Where a conveyor belt wraps its end sprockets, fingers could be drawn in from the side. A fixed cheek on each side must prevent this, even with the guide rails lifted off. Sizes are in mm from the shaft's axis in mid position; "along" means toward the conveyor's middle.

- The belt wraps at radius 66.6 inside and 79.6 outside. Tooth tips are at 73.4. Packs ride 79.6 above the axis.
- Fingers must be kept 120 from the teeth along the belt.
- The shaft's 25 journal passes through, and slides 6.5 each way with belt and sprockets. A 68 disc rides on it just outside the cheek.
- Seats: ends of two cross bars, 100 and 150 along, 6.6 up, with M8 bolts. They lie 4.2 outside the belt's edge.
- Two 20 bars pass through, 100 and 150 along, 41.6 up.
- A guide rail hangs 2.2 outside the belt's edge. Its recess over the cheek is 6 deep, and 4 larger than the cheek all round.
- Hosed every shift. 120 a year.

The cheek must overlap the belt's edge all round the wrap without getting in the way of packs. Its nose has a radius of 75 mm, between the belt's inner and outer faces. With the shaft slid fully outward, it still covers the inner face by 1.9 mm. The top edge stands 4 mm above the belt's underside, which is 9 mm below the packs.

It runs 200 mm along, 126.6 mm past the tooth tips. With the shaft slid fully inward, that leaves 200 - 73.4 - 6.5 = 120.1 mm; a 195 mm cheek would be 5 mm short of the target. The guide rail's recess suits a 195 mm cheek and ends 199 mm along, so I ask the rail's designer to make it 5 mm longer, to 204 mm, which keeps it 4 mm clear of the cheek's end.

The shaft needs a slot, 49 x 36 mm, which leaves 5.5 mm round the journal over the whole travel. The 68 mm disc hides it, and still overlaps its end by 3 mm at full travel.

Two 9 mm holes take the bolts. Two 24 mm holes pass the upper bars with 2 mm all round.

A flat plate does all this, so I laser-cut it from 2.7 mm stainless 304 and tumble it. The same plate fits both sides.

CAD program (CadQuery, mm):

```python
"""Tail nip guard. It is bolted on the lower spacers; the journal and the upper spacers pass through it."""

import math
import cadquery as cq

CURVE_LEAD = 105  # straight at each end of the curve section
INFEED_LEN = 1275
TAIL_LEN = 290
TAIL_JOINT = -CURVE_LEAD - INFEED_LEN
TAIL_END = TAIL_JOINT - TAIL_LEN
TAIL_X = TAIL_END + 80
BELT_T = 13
BELT_PITCH = 25.4
TAKE_UP = 6.5  # the tail bearings slide so far each way, which is one row of belt in all
TEETH = 18
PITCH_R = round(BELT_PITCH / 2 / math.sin(math.pi / TEETH), 1)
ABUTMENT_D = 30
SHAFT_Z = BELT_T / 2 - PITCH_R
SHEET_T = 2.7
SPACER_D = 20
SPACER_ZS = (-25, -60)
TAIL_SPACERS = (TAIL_END + 180, TAIL_END + 230)
NIP_R, NIP_CORNER_R, NIP_SHAFT_HOLE, NIP_SPACER_HOLE = 75, 4, ABUTMENT_D + 6, SPACER_D + 4
NIP_LEN = 200  # 120 past the tooth tips with the shaft slid fully inward
NIP_TOP = 4
PLATE_CORNER_R = 12
HEX = {4: (7, 2.8, 3.2, 4.5, 3.3), 8: (13, 5.3, 6.8, 9, 6.8), 10: (16, 6.4, 8.4, 11, 8.5)}
M8_HOLE = HEX[8][3]


def nip_guard_outline():
    """A round nose about the shaft's axis, and a lower edge that follows the return run toward +x."""
    top = NIP_TOP - SHAFT_Z
    return (
        cq.Workplane("XZ")
        .moveTo(-math.sqrt(NIP_R**2 - top**2), top)
        .threePointArc((-NIP_R, 0), (0, -NIP_R))
        .lineTo(NIP_LEN, -NIP_R)
        .lineTo(NIP_LEN, top)
        .close()
    )


guard = (
    nip_guard_outline()
    .extrude(SHEET_T / 2, both=True)
    .edges("|Y and >X and <Z")
    .fillet(PLATE_CORNER_R)
    .edges("|Y and >Z")
    .fillet(NIP_CORNER_R)
)
guard = guard.cut(
    cq.Workplane("XZ").slot2D(2 * TAKE_UP + NIP_SHAFT_HOLE, NIP_SHAFT_HOLE).extrude(SHEET_T, both=True)
)
for z, hole in zip(SPACER_ZS, (NIP_SPACER_HOLE, M8_HOLE)):
    guard = guard.cut(
        cq.Workplane("XZ")
        .pushPoints([(x - TAIL_X, z - SHAFT_Z) for x in TAIL_SPACERS])
        .circle(hole / 2)
        .extrude(SHEET_T, both=True)
    )

result = guard
```
